- Link between shoulder and elbow of a 340 kg robot arm; 400 a year.
- Datum: shoulder axis at the robot's middle plane, arm upright; x forward, y left, z up.
- Shoulder reducer: face y = −20, spigot 370 mm, body reaching in to y = −94, 24 M16 on a 416 mm circle; peak 22.5 kNm.
- Support bearing 110 × 45 mm, outer face y = −385; up to 58 kN.
- Elbow reducer: face y = −300, centre z = 1,075, spigot 180 mm, 17 M16 on a 290 mm circle, screwed from the right; peak 20 kNm.
- Balancer eye at x = −148, y = −210, z = −25: 76 mm over its spacers, 45 mm shaft, pulls 71 kN and swings.
- Leaning 60° back, the arm must clear the balancer, a 350 mm barrel that starts about 290 mm behind the axis, its centre about 135 mm below it.
- A 21 mm harness runs inside from the foot to the elbow's centre and must be reachable.
- End-stop buffers, 70 × 80 mm: two 266 mm from the shoulder axis, two 250 mm from the elbow axis.
- Elbow cover on the right, held by an O-ring in a 344 mm bore; guard over the harness window, 180 × 130 mm, on two M6; a 10 mm gauge pin at each joint finds its zero.
- Oil mist, hosing down.

The arm must carry bending and twist between two offset joints and let a balancer and a harness into its foot. A closed box does this best, so it is ductile iron, sand-cast hollow in cores, with 12 mm walls and an eight-sided section.

An 80 mm slot parts the foot into two legs for eye and harness. It takes away wall where the moment is greatest, so the rear wall there grows to 24 mm and the front wall to 28. The slot ends in arches of 40 mm radius with round lips, which spare both the iron and the cables, and a 14 mm web stands on each side.

The rear wall stays within 86 mm of the shoulder axis up to 420 mm height, so the arm leans back over the balancer. At 60° the wall clears the barrel by about 65 mm, but the upper buffer lug on the hub clears the barrel's front end by only about 17 mm. Run hard into its stop, the arm presses the buffer in by 40 mm and leans to 71°, and this sets the place of the wall: 30 mm further back, it would strike the barrel at 67° and go 20 mm into it. Where it stands, it clears the barrel by about 10 mm even then, for which the box gives up 30 mm of its depth. At the elbow, a recess on the right takes the reducer's screw heads on a 38 mm floor. A 136 × 100 mm window gives a hand access to the harness. Solid blocks back the four buffers.

The part in build123d (millimetres):

```python
"""Lower arm."""

import math
from typing import NamedTuple
from build123d import *

def polar(r, angle, centre=(0, 0)):
    return centre[0] + r * math.cos(math.radians(angle)), centre[1] + r * math.sin(math.radians(angle))


def ring(r, count, start=0, centre=(0, 0)):
    return [polar(r, start + 360 * k / count, centre) for k in range(count)]


def corners(a, b, centre=(0, 0)):
    return [(centre[0] + i * a / 2, centre[1] + j * b / 2) for i, j in ((-1, -1), (1, -1), (1, 1), (-1, 1))]


def shifted(places, by):
    return [(a + by[0], b + by[1]) for a, b in places]


def box(a0, a1, b0, b1, r=0):
    """A rectangle as an outline. An outline lists corners (a, b) and circles (a, b, r) anticlockwise; r < 0 is a hollow."""
    return [(a0 + r, b0 + r, r), (a1 - r, b0 + r, r), (a1 - r, b1 - r, r), (a0 + r, b1 - r, r)]


def sector(r0, r1, first, last, centre=(0, 0)):
    steps = max(round((last - first) / 20), 1)
    angles = [first + (last - first) * k / steps for k in range(steps + 1)]
    return [polar(r1, a, centre) for a in angles] + [polar(r0, a, centre) for a in angles[::-1]]


def heading(a, b):
    return math.degrees(math.atan2(b[1] - a[1], b[0] - a[0]))


def beside(buffer, places, centre=(0, 0)):
    """Places (outward, ahead) from the middle of a buffer, which lies at a radius and an angle and points anticlockwise (1) or clockwise (-1)."""
    r, angle, hand = buffer
    return [polar(ahead, angle + 90 * hand, polar(r + outward, angle, centre)) for outward, ahead in places]


STOCK = 4  # on the machined faces of castings
CORNER = 10  # in milled pockets
TIGHT = 0.02
THROUGH = 20  # by which a cored room runs past the skin
ORIGIN = (0, 0)
PITCH = {3: 0.5, 4: 0.7, 5: 0.8, 6: 1, 8: 1.25, 10: 1.5, 12: 1.75, 16: 2, 20: 2.5, 24: 3}
CLEAR = {3: 3.4, 4: 4.5, 5: 5.5, 6: 6.6, 8: 9, 10: 11, 12: 13.5, 16: 17.5, 20: 22}


class Facing(NamedTuple):
    up: str
    level: float
    d: float
    inner: float = 0
    at: list = [(0, 0)]
    stock: float = STOCK


class Pad(NamedTuple):
    up: str
    level: float
    span: tuple
    stock: float = STOCK


class Rim(NamedTuple):
    up: str
    level: float
    shape: list
    width: float
    stock: float = STOCK


class Groove(NamedTuple):
    up: str
    level: float
    shape: list
    width: float
    depth: float


class Bore(NamedTuple):
    up: str
    level: float
    d: float
    depth: float
    before: float = 0  # the hole that is there already
    at: list = [(0, 0)]
    lead: float = 1


class Drilled(NamedTuple):
    up: str
    level: float
    d: float
    depth: float
    at: list = [(0, 0)]
    flat: bool = False
    above: float = 0  # by which a slanted or round face rises beside the hole
    lead: float = 0


class Tapped(NamedTuple):
    up: str
    level: float
    d: float
    depth: float
    at: list = [(0, 0)]
    fine: float = 0
    lead: float = 0

    @property
    def pitch(self):
        return self.fine or PITCH[self.d]

    @property
    def pilot(self):
        return Drilled(self.up, self.level, self.d - self.pitch, self.depth + 2.5 * self.pitch, self.at)


ARM_LENGTH = 1075
GAUGE = 10
BUFFER, BUFFER_STUD = (70, 80), (12, 20)  # the end stops of shoulder and elbow give half their length
BUFFER_THREAD = Tapped("+Z", 0, BUFFER_STUD[0], BUFFER_STUD[1] + 4)
CABLE_WAY = 120
BALANCER_Y = -210
HUB_GAUGE_AT = polar(266, 92)
ROLLER_BEARING = (50, 110, 45)  # sealed spherical roller BS2-2310
ARM_ROWS = [(-100, -45, 70, -383, -110, -25, 45, 30), (-20, -86, 185, -383, -110, -66, 115, 60), (110, -86, 252, -383, -110, -62, 158, 80),
            # the rear of these three clears the balancer even when the shoulder's buffer is pressed in
            (250, -54, 283, -397, -110, -24, 177, 85), (420, -86, 270, -468, -140, -46, 164, 85), (600, -154, 234, -508, -205, -102, 130, 80),
            (743, -208, 226, -520, -266, -152, 120, 72), (880, -238, 226, -520, -296 - STOCK - 2, -173, 121, 60)]
ARM_WALL, ARM_BEVEL = 12, 30
FOOT_WALLS = [(12, 12), (24, 24), (24, 28), (24, 16)]  # rear and front wall at the lowest rows, where they bridge the slot
ARM_CROWN = [(-240, 860), (228, 860), (60, 1010, 168), (0, 1085, 150), (-50, 1030, 186)]
ARM_CROWN_SIDE = [(-520, 880), (-478, 1020), (-386, 1165)]
HEAD_AT, HEAD_FACE, HEAD_FLOOR, HEAD_SEAT = (0, ARM_LENGTH), -385, -338, -300
ARM_HEAD = [(0, HEAD_FACE), (179, HEAD_FACE), (181, -342), (186, -338), (186, HEAD_SEAT + STOCK), (0, HEAD_SEAT + STOCK)]
ARM_RECESS = [(0, -540), (199, -540), (175, HEAD_FACE), (168, HEAD_FACE), (166, HEAD_FLOOR - STOCK), (0, HEAD_FLOOR - STOCK)]
ARM_RECESS_WALL = [(0, -540), (211, -540), (188, HEAD_FACE), (188, HEAD_SEAT), (0, HEAD_SEAT)]
ARM_CHANNEL, ARM_CHANNEL_SPAN = (-30, 30, 840, 1060), (-368, -318)
HUB_FACE, HUB_D = -20, 370
SUPPORT_FACE, SUPPORT_HUB, SUPPORT_HUB_DEPTH, SUPPORT_HUB_CORE = -385, 150, 55, 96
ARM_HUB = [(0, -125), (165, -125), (228, -95), (228, HUB_FACE + STOCK), (0, HUB_FACE + STOCK)]
HUB_ROOM = [(0, -109), (165, -109), (HUB_D / 2 - STOCK, -99), (HUB_D / 2 - STOCK, 0), (0, 0)]
HUB_LUGS, HUB_LUG_SPAN = [[polar(215, -95), polar(284, -78), polar(288, -54), polar(200, -50)], sector(200, 284, 84, 127)], (-85, -30)
HUB_GUSSET, HUB_GUSSET_SPAN = [(-135, 100), (-84, 100), (-84, 265), (-135, 315)], (-46, 34)  # it ties the arm's rear corner to the hub's rim
HUB_BUFFERS, HUB_BUFFER_Y, HEAD_BUFFERS, HEAD_BUFFER_Y = [(266, -74.6, -1), (266, 106.4, 1)], 8, [(250, -47, 1), (250, -126, -1)], -232
HUB_STOP, HEAD_STOP = [(-36, -40), (28, -40), (8, -94), (-54, -94)], [(-34, -40), (34, -40), (14, -110), (-54, -110)]  # behind a buffer
HEAD_STOP_FOOT = [(-80, 0), (50, 0), (40, -130), (-120, -130)]  # it ties the block to the head, inside the wall
HUB_STOP_FACE, HEAD_STOP_FACE, HEAD_GAUGE_AT = HUB_BUFFER_Y + BUFFER[0] / 2, HEAD_BUFFER_Y + BUFFER[0] / 2, polar(262, -64)
ARM_GAUGES = [Drilled("+Y", HUB_STOP_FACE, GAUGE, 15, [HUB_GAUGE_AT]), Drilled("+Y", HEAD_STOP_FACE, GAUGE, 15, shifted([HEAD_GAUGE_AT], HEAD_AT))]
EYE_AT, EYE_SLOT, EYE_GAP, EYE_LUG = (-148, -25), 80, 76, 36  # the slot as cast, and between its machined bosses
EYE_FACES = [Facing(up, BALANCER_Y + side * EYE_GAP / 2, 74, at=[EYE_AT]) for up, side in (("+Y", -1), ("-Y", 1))]
LUG_FACE = BALANCER_Y - EYE_SLOT / 2 - EYE_LUG
EYE_LUG_OUTLINE, EYE_BOSS, EYE_CORE, SECURING_R = [(*EYE_AT, 60), (-40, -90), (-40, 108), (-80, 108)], 98, 38, 36
EYE_TURN = heading(ORIGIN, EYE_AT)
SECURING_AT = polar(SECURING_R, EYE_TURN, EYE_AT)
SLOT_OUTLINE = [(-240, -120), (270, -120), (270, 103), (0, 130), (-240, 130)]
SLOT_WEB, SLOT_WEB_THICK = [(-100, -110), (60, -110), (60, 100), (-100, 340)], 14  # both webs run out on the rear wall, well above the slot
HUB_WEB = (-100, -52, -55, 20)  # the rear wall is thick between the right lug and the support hub, which it feeds
SLOT_LIPS, SLOT_LIP = [(-74, 130), (236, 106)], 32  # the slot ends in two arches, whose lips are round for the harness
ARM_BOSSES, ARM_BOSS, ARM_BOSS_INSIDE = {-530: [(-56, 772), (93, 772)], -502: [(-56, 480), (93, 480)]}, (48, 60), (30, 38)
GUARD_AT, GUARD_FACE, GUARD, GUARD_WINDOW = (90, 400), -100, (180, 130, 6), (136, 100)
GUARD_SCREWS = [(-79, 0), (79, 0)]
HEAD_CLIP, HEAD_EARTH = (-39, 972), (62, 1005)  # under the elbow cover: a clip holds the harness clear of the channel, and a screw earths the arm
HUB_SCREWS, HEAD_SCREWS = ring(208, 24, 7.5), ring(145, 18, -90)[1:]
ARM_CUTS = [
    Facing("+Y", HUB_FACE, 460, 350), Bore("+Y", HUB_FACE, HUB_D + 0.1, 62, HUB_D - 2 * STOCK), Tapped("+Y", HUB_FACE, 16, 30, HUB_SCREWS),
    Facing("+Y", HEAD_SEAT, 384, 100, [HEAD_AT]), Bore("+Y", HEAD_SEAT, 180.1, 7, CABLE_WAY, [HEAD_AT]),
    Pad("+Y", GUARD_FACE, (-12, 192, 323, 477)), Tapped("+Y", GUARD_FACE, 6, 16, shifted(GUARD_SCREWS, GUARD_AT)),
    Bore("-Y", HEAD_FACE, 344, 14, 332, [HEAD_AT], 1.5), Facing("-Y", HEAD_FLOOR, 320, 100, [HEAD_AT]),
    Drilled("-Y", HEAD_FLOOR, CLEAR[16], 40, shifted(HEAD_SCREWS, HEAD_AT)), Tapped("-Y", HEAD_FLOOR, 6, 16, [HEAD_CLIP, HEAD_EARTH]),
    Facing("-Y", SUPPORT_FACE, 156, 90), Bore("-Y", SUPPORT_FACE, ROLLER_BEARING[1] - TIGHT, ROLLER_BEARING[2], SUPPORT_HUB_CORE),
    Facing("-Y", LUG_FACE, 104, 30, [EYE_AT]), Drilled("-Y", LUG_FACE, 44.5, 150, [EYE_AT], True),
    Bore("-Y", LUG_FACE, 45.05, 144, 44.5, [EYE_AT]), Tapped("-Y", LUG_FACE, 8, 20, [SECURING_AT]),
    *[cut for y, at in ARM_BOSSES.items() for cut in (Facing("-Y", y, 52, at=at), Tapped("-Y", y, 10, 19, at))]]


def spot(up, level, at=(0, 0)):
    k = "XYZ".index(up[-1])
    return Vector(*at[:k], level, *at[k:2])


def way(up):
    return spot(up, -1 if up[0] == "-" else 1)


def on(up, level, at=(0, 0), turn=0):
    """The work plane that looks along up."""
    return Plane(spot(up, level, at), x_dir=spot(up, 0, polar(1, turn)), z_dir=way(up))


def strokes(shape, inset=0):
    """An outline as lines (start, end) and arcs (start, middle, end)."""
    rounds = [(p[0], p[1], p[2] - inset if len(p) > 2 and p[2] else 0) for p in shape]
    pairs = list(zip(rounds, rounds[1:] + rounds[:1]))
    normals = [heading(a, b) - math.degrees(math.acos((a[2] - b[2]) / math.dist(a[:2], b[:2]))) for a, b in pairs]
    out = []
    for (a, b), first, last in zip(pairs, normals, normals[1:] + normals[:1]):
        out.append((polar(a[2], first, a), polar(b[2], first, b)))
        if b[2]:
            swept = (last - first) % 360 if b[2] > 0 else -((first - last) % 360)
            out.append(tuple(polar(b[2], first + swept * k / 2, b) for k in range(3)))
    return [s for s in out if math.dist(s[0], s[-1]) > 1e-6]


def sketch(axis, level, shape, inset=0):
    edges = [(Edge.make_line if len(s) == 2 else Edge.make_three_point_arc)(*(spot(axis, level, p) for p in s)) for s in strokes(shape, inset)]
    return Face(Wire(edges))


def prism(axis, first, last, shape, inset=0, mode=Mode.ADD):
    extrude(sketch(axis, first, shape, inset), abs(last - first), dir=spot(axis, last - first).normalized(), mode=mode)


def discs(axis, first, last, d, at=((0, 0),), mode=Mode.ADD):
    extrude([Face(Wire.make_circle(d / 2, on(axis, first, p))) for p in at], abs(last - first), dir=spot(axis, last - first).normalized(), mode=mode)


def turned(axis, profile, at=(0, 0), mode=Mode.ADD):
    """Revolves a profile of (r, place along the axis)."""
    section = Face(Wire.make_polygon([spot(axis, h, polar(r, 217, at)) for r, h in profile]))
    revolve(section, Axis(spot(axis, 0, at), way(axis)), mode=mode)


def sleeve(bore, outside, length, start=0):
    return [(bore / 2, start), (outside / 2, start), (outside / 2, start + length), (bore / 2, start + length)]


def hole_mouth(cut, top=0):
    return [(0, top), *([(cut.d / 2 + cut.lead, top)] if cut.lead else []), (cut.d / 2, top - cut.lead)]


def hollows(cut):
    """The solids that a machined feature takes away."""
    if isinstance(cut, Pad):
        return [Solid.extrude(sketch(cut.up, cut.level, box(*cut.span, CORNER)), way(cut.up) * (cut.stock + 1))]
    if isinstance(cut, Rim):
        outer, inner = (sketch(cut.up, cut.level, cut.shape, inset).outer_wire() for inset in (-2, cut.width + 2))
        return [Solid.extrude(Face(outer, [inner]), way(cut.up) * (cut.stock + 1))]
    if isinstance(cut, Groove):
        outer, inner = (sketch(cut.up, cut.level, cut.shape, side * cut.width / 2).outer_wire() for side in (-1, 1))
        return [Solid.extrude(Face(outer, [inner]), way(cut.up) * -cut.depth)]
    r = cut.d / 2
    if isinstance(cut, Facing):
        profile = sleeve(cut.inner, cut.d, cut.stock + 1)
    elif isinstance(cut, Bore):
        profile = [*hole_mouth(cut), (r, -cut.depth), (0, -cut.depth)]
    elif isinstance(cut, Drilled):
        profile = [*hole_mouth(cut, cut.above), (r, -cut.depth), (0, -cut.depth - (0 if cut.flat else drill_point(cut.d)))]
    else:
        pilot = cut.pilot
        profile = [*hole_mouth(cut), (r, -cut.depth), (pilot.d / 2, -cut.depth), (pilot.d / 2, -pilot.depth), (0, -pilot.depth - drill_point(pilot.d))]
    solid = Solid.revolve(Face(Wire.make_polygon([(a, 0, h) for a, h in profile])), 360, Axis.Z)
    return [on(cut.up, cut.level, p, 23).location * solid for p in cut.at]


def drill_point(d):
    return d / 2 * math.tan(math.radians(20)) if d <= 25 else 0


def machine(cuts):
    for cut in cuts:
        add(hollows(cut), mode=Mode.SUBTRACT, clean=False)


def finished(skin, room, cuts):
    with BuildPart() as piece:
        add(skin)
        add(room, mode=Mode.SUBTRACT)
        machine(cuts)
    return piece.part


def arm_section(row, wall=0):
    """The lower arm is eight-sided, with wide bevels on its outer side."""
    z, rear, front, outer, inner, face_rear, face_front, bevel = row
    k = wall * math.tan(math.radians(22.5))
    return [(face_rear + k, outer + wall), (face_front - k, outer + wall), (front - wall, outer + bevel + k), (front - wall, inner - ARM_BEVEL - k),
            (front - ARM_BEVEL - k, inner - wall), (rear + ARM_BEVEL + k, inner - wall), (rear + wall, inner - ARM_BEVEL - k),
            (rear + wall, outer + bevel * 0.6 + k)]


def arm_lofts(wall=0, foot_walls=()):
    levels = [ARM_ROWS[0][0] + wall, *(row[0] for row in ARM_ROWS[1:-1]), ARM_ROWS[-1][0] - wall]
    foot = [(z, rear + behind - wall, front - ahead + wall, *rest) for (z, rear, front, *rest), (behind, ahead) in zip(ARM_ROWS, foot_walls)]
    sections = [sketch("Z", z, arm_section(row, wall)) for z, row in zip(levels, foot + ARM_ROWS[len(foot):])]
    loft(sections[:4], ruled=True)
    loft(sections[3:7])
    loft(sections[6:], ruled=True)


def arm_crown(wall=0):
    side = shifted(ARM_CROWN_SIDE, (wall, -wall))
    with BuildPart() as crown:
        prism("Z", side[0][1], side[-1][1], arm_section(ARM_ROWS[-1], wall))
        prism("Y", -600, 0, ARM_CROWN, wall, Mode.INTERSECT)
        with BuildSketch(Plane.YZ):
            with BuildLine():
                ThreePointArc(*side)
                Polyline(side[-1], (-600, side[-1][1]), (-600, side[0][1]), side[0])
            make_face()
        extrude(amount=300, both=True, mode=Mode.SUBTRACT)
        if wall:
            turned("Y", ARM_RECESS_WALL, HEAD_AT, Mode.SUBTRACT)
    return crown.part


def lower_arm_skin():
    crown, lug = arm_crown(), EYE_SLOT / 2 + EYE_LUG
    with BuildPart() as skin:
        arm_lofts()
        add(crown)
        turned("Y", ARM_HEAD, HEAD_AT)
        turned("Y", ARM_HUB)
        for outline in HUB_LUGS:
            prism("Y", *HUB_LUG_SPAN, outline)
        prism("X", *HUB_GUSSET_SPAN, HUB_GUSSET)
        for buffer in HUB_BUFFERS:
            prism("Y", HUB_LUG_SPAN[0] + 10, HUB_STOP_FACE, beside(buffer, HUB_STOP))
        for buffer in HEAD_BUFFERS:
            prism("Y", HEAD_FLOOR, HEAD_STOP_FACE, beside(buffer, HEAD_STOP, HEAD_AT))
        prism("Y", BALANCER_Y - lug + 2, BALANCER_Y + lug + 30, EYE_LUG_OUTLINE)
        discs("Y", BALANCER_Y, BALANCER_Y - lug - STOCK, EYE_BOSS, [EYE_AT])
        discs("Y", SUPPORT_FACE + 85, SUPPORT_FACE - STOCK, SUPPORT_HUB)
        for y, at in ARM_BOSSES.items():
            discs("Y", y + ARM_BOSS[1], y - STOCK, ARM_BOSS[0], at)
        prism("Y", GUARD_FACE - 100, GUARD_FACE + STOCK, corners(GUARD[0], GUARD[1], GUARD_AT))
        turned("Y", HUB_ROOM, mode=Mode.SUBTRACT)
    return skin.part


def arm_slot(sides):
    """Each end is shaped like the groove of a sheave."""
    rim = (SLOT_LIP + EYE_SLOT) / 2
    with BuildPart() as slot:
        prism("Y", *sides, SLOT_OUTLINE)
        for lip in SLOT_LIPS:
            centre = spot("Y", BALANCER_Y, lip)
            with BuildSketch(Plane(centre, x_dir=way("Z"), z_dir=way("X"))):
                Rectangle(rim, EYE_SLOT + THROUGH, align=(Align.MIN, Align.CENTER))
                with Locations((rim, 0)):
                    Circle(EYE_SLOT / 2, mode=Mode.SUBTRACT)
            revolve(axis=Axis(centre, way("Y")), mode=Mode.SUBTRACT)
    return slot.part


def lower_arm_room():
    crown, slot = arm_crown(ARM_WALL), (BALANCER_Y - EYE_SLOT / 2, BALANCER_Y + EYE_SLOT / 2)
    opening = arm_slot(slot)
    with BuildPart() as room:
        arm_lofts(ARM_WALL, FOOT_WALLS)
        add(crown)
        prism("Y", slot[0], slot[0] - SLOT_WEB_THICK, SLOT_WEB, mode=Mode.SUBTRACT)  # web ahead of the right lug
        prism("Y", slot[1], slot[1] + SLOT_WEB_THICK, SLOT_WEB, mode=Mode.SUBTRACT)
        add(opening)
        for face in EYE_FACES:
            discs("Y", face.level + STOCK * way(face.up).Y, face.level - SLOT_WEB_THICK * way(face.up).Y, face.d - 2 * STOCK, face.at, Mode.SUBTRACT)
        discs("Y", LUG_FACE - THROUGH, HUB_FACE - 60, EYE_CORE, [EYE_AT])
        for buffer in HEAD_BUFFERS:
            prism("Y", HEAD_FLOOR, HEAD_STOP_FACE, beside(buffer, HEAD_STOP_FOOT, HEAD_AT), mode=Mode.SUBTRACT)
        discs("Y", SUPPORT_FACE + SUPPORT_HUB_DEPTH, SUPPORT_FACE - THROUGH, SUPPORT_HUB - STOCK, mode=Mode.SUBTRACT)
        prism("Y", slot[0], SUPPORT_FACE, box(*HUB_WEB), mode=Mode.SUBTRACT)
        discs("Y", SUPPORT_FACE + SUPPORT_HUB_DEPTH + 15, SUPPORT_FACE - THROUGH, SUPPORT_HUB_CORE)
        for y, at in ARM_BOSSES.items():
            discs("Y", y + ARM_BOSS_INSIDE[1], y, ARM_BOSS_INSIDE[0], at, Mode.SUBTRACT)
        prism("Y", GUARD_FACE - 120, GUARD_FACE + THROUGH, corners(*GUARD_WINDOW, GUARD_AT))
        turned("Y", ARM_RECESS, HEAD_AT)
        discs("Y", HEAD_FACE, HEAD_SEAT + THROUGH, CABLE_WAY, [HEAD_AT])
        prism("Y", *ARM_CHANNEL_SPAN, box(*ARM_CHANNEL))
    return room.part


def buffer_seats():
    return [Plane(spot("Y", y, *beside(buffer, [(0, -BUFFER[1] / 2)], centre)), x_dir=way("Y"), z_dir=spot("Y", 0, polar(buffer[2], buffer[1] + 90)))
            for buffers, centre, y in ((HUB_BUFFERS, ORIGIN, HUB_BUFFER_Y), (HEAD_BUFFERS, HEAD_AT, HEAD_BUFFER_Y)) for buffer in buffers]


casting = finished(lower_arm_skin(), lower_arm_room(), ARM_CUTS + EYE_FACES + ARM_GAUGES)
with BuildPart() as arm:
    add(casting)
    with Locations(*buffer_seats()):
        machine([BUFFER_THREAD])

result = arm.part
```
